This block carries the driver's seat, two levers and the console arm on a toy rover. Children will reuse it elsewhere, so it has to live in a 24 x 24 x 8 mm cell of an 8 mm grid. Zero is the cell's centre, X forward.

- From below, friction pins come in at (-8, 0) and (-8, 8).
- From above, stud pins go in at (0, -8), (0, 0) and (0, 8).
- All pins want a 4.9 mm hole with a 6.2 x 0.8 mm counterbore in each face.
- The console arm is a cross axle, 4.78 mm over 1.85 mm arms. It lies along X at y = 0, z = 0, with its rear end at x = 4.1.

Pressing the console on can put 28 N on that arm, 28 mm ahead of the centre. The axle must pull out by hand. 50,000 a year.

With pins from above and below and an axle from the front, the natural shape is a three by three block, 23.8 mm square and 7.8 mm thick, which leaves 0.1 mm all round in its cell. Eight positions are through pin holes, so it is useful in other builds. The ninth, front middle, gives way to the cross hole.

That hole is 7.9 mm deep, from the front face to x = 4.0. It has to take 28 N x 16.1 mm = 0.45 N m at its mouth, so the material round it stays solid. Ribs on the arm tips hold the axle lightly.

Elsewhere both faces are cored between the holes, 2.9 mm deep, leaving a 2.0 mm web and outer walls of about 1 mm. This avoids sink marks and saves ABS. Two mould plates part at mid-thickness, and one slide forms the cross hole.

The part in CadQuery (millimetres):

```python
"""Seat block. Three by three holes; the front middle one is a cross hole along X for the console."""

import math
import cadquery as cq

PITCH = 8
HOLE_D = 4.9
CBORE_D, CBORE_DEPTH = 6.2, 0.8
BEAM_T = 7.8
AXLE_D, AXLE_ARM, AXLE_EDGE = 4.78, 1.85, 0.3
CROSS_PLAY, CROSS_MOUTH, CROSS_LEAD = 0.04, 5.2, 0.5
CROSS_D = AXLE_D + 2 * CROSS_PLAY
RIB_W = 0.4
PLAY = 0.1  # a piece stands this far inside its cell of the grid
DRAFT = 0.7
POCKET_WALL, POCKET_DEPTH, POCKET_CLEAR = 1.05, 2.9, 3.45  # the recesses between holes
GRIP = 0.02


def cross(across, arm, edge, length):
    """A cross axle or its hole, up from z = 0."""
    # turned so that the seam of the cylinder falls between the arms
    tips = cq.Workplane("XY").circle(across / 2).extrude(length).rotate((0, 0, 0), (0, 0, 1), 45)
    return (
        cq.Workplane("XY")
        .rect(across + 1, arm)
        .extrude(length)
        .union(cq.Workplane("XY").rect(arm, across + 1).extrude(length))
        .intersect(tips)
        .edges("|Z")
        .fillet(edge)
    )


def ribs(diameter, start, length):
    """The four ribs that pinch an axle of this diameter."""
    plane = cq.Workplane("XY", origin=(0, 0, start))
    return (
        plane.rect(2 * diameter, RIB_W)
        .extrude(length)
        .union(plane.rect(RIB_W, 2 * diameter).extrude(length))
        .cut(plane.circle((diameter - GRIP) / 2).extrude(length))
    )


def cross_hole(length):
    """Up from its countersunk mouth at z = 0. The flanks are clear; a short rib bears on the tip of each arm, so that it slides at about 25 N."""
    mouth = cq.Solid.makeCone(CROSS_MOUTH / 2, CROSS_MOUTH / 2 - CROSS_LEAD, CROSS_LEAD)
    return (
        cross(CROSS_D, AXLE_ARM + 2 * CROSS_PLAY, AXLE_EDGE, length)
        .cut(ribs(AXLE_D, length / 2, length / 2))
        .union(cq.Workplane(obj=mouth))
    )


def pin_hole():
    """A pin hole along Z with a counterbore at each end."""
    cbore = cq.Workplane(
        obj=cq.Solid.makeCone(CBORE_D / 2 - 0.04, CBORE_D / 2, 1, pnt=cq.Vector(0, 0, BEAM_T / 2 - CBORE_DEPTH))
    )
    return (
        cq.Workplane("XY")
        .circle(HOLE_D / 2)
        .extrude(BEAM_T / 2, both=True)
        .union(cbore)
        .union(cbore.mirror("XY"))
    )


def recesses(inner, holes, solid):
    """What cores out the top face of a beam: its floor, less the patch that stays solid, is sunk to the counterbores, and deeper between the holes."""
    x, y, length, width = solid
    spread = 2 * CBORE_DEPTH * math.tan(math.radians(2))
    top = cq.Workplane("XY", origin=(0, 0, BEAM_T / 2))
    ledge = cq.Workplane("XY", origin=(0, 0, BEAM_T / 2 - CBORE_DEPTH))
    depth = CBORE_DEPTH - POCKET_DEPTH

    sunk = (
        top.placeSketch(rounded(inner, inner, 0.3))
        .extrude(-CBORE_DEPTH, taper=2)
        .cut(ledge.center(x, y).rect(length + spread, width + spread).extrude(CBORE_DEPTH, taper=2))
    )
    deep = (
        ledge.rect(inner - 0.1, inner - 0.1)
        .extrude(depth)
        .cut(ledge.center(x, y).rect(length + 0.1, width + 0.1).extrude(depth))
        .cut(ledge.pushPoints(holes).circle(POCKET_CLEAR).extrude(depth))
        .solids()
        .filter(lambda patch: patch.Volume() > 3 * abs(depth))  # no slivers in the corners
    )
    return sunk.union(deep)


def rounded(length, width, radius):
    return cq.Sketch().rect(length, width).vertices().fillet(radius)


size = 3 * PITCH - 2 * PLAY
upright = [(x * PITCH, y * PITCH) for x in (-1, 0, 1) for y in (-1, 0, 1) if (x, y) != (1, 0)]

half = cq.Workplane("XY").placeSketch(rounded(size, size, 1)).extrude(BEAM_T / 2, taper=DRAFT)
block = half.union(half.mirror("XY"))

pin = pin_hole().val()
for x, y in upright:
    block = block.cut(cq.Workplane(obj=pin.moved(cq.Location(cq.Vector(x, y, 0)))))

block = block.cut(
    cross_hole(PITCH - PLAY).rotate((0, 0, 0), (0, 1, 0), -90).translate((size / 2, 0, 0))
)

inner = size - 2 * POCKET_WALL
cores = recesses(inner, upright, (PITCH, 0, PITCH + 2, 2 * POCKET_CLEAR))
block = block.cut(cores).cut(cores.mirror("XY"))

result = block
```
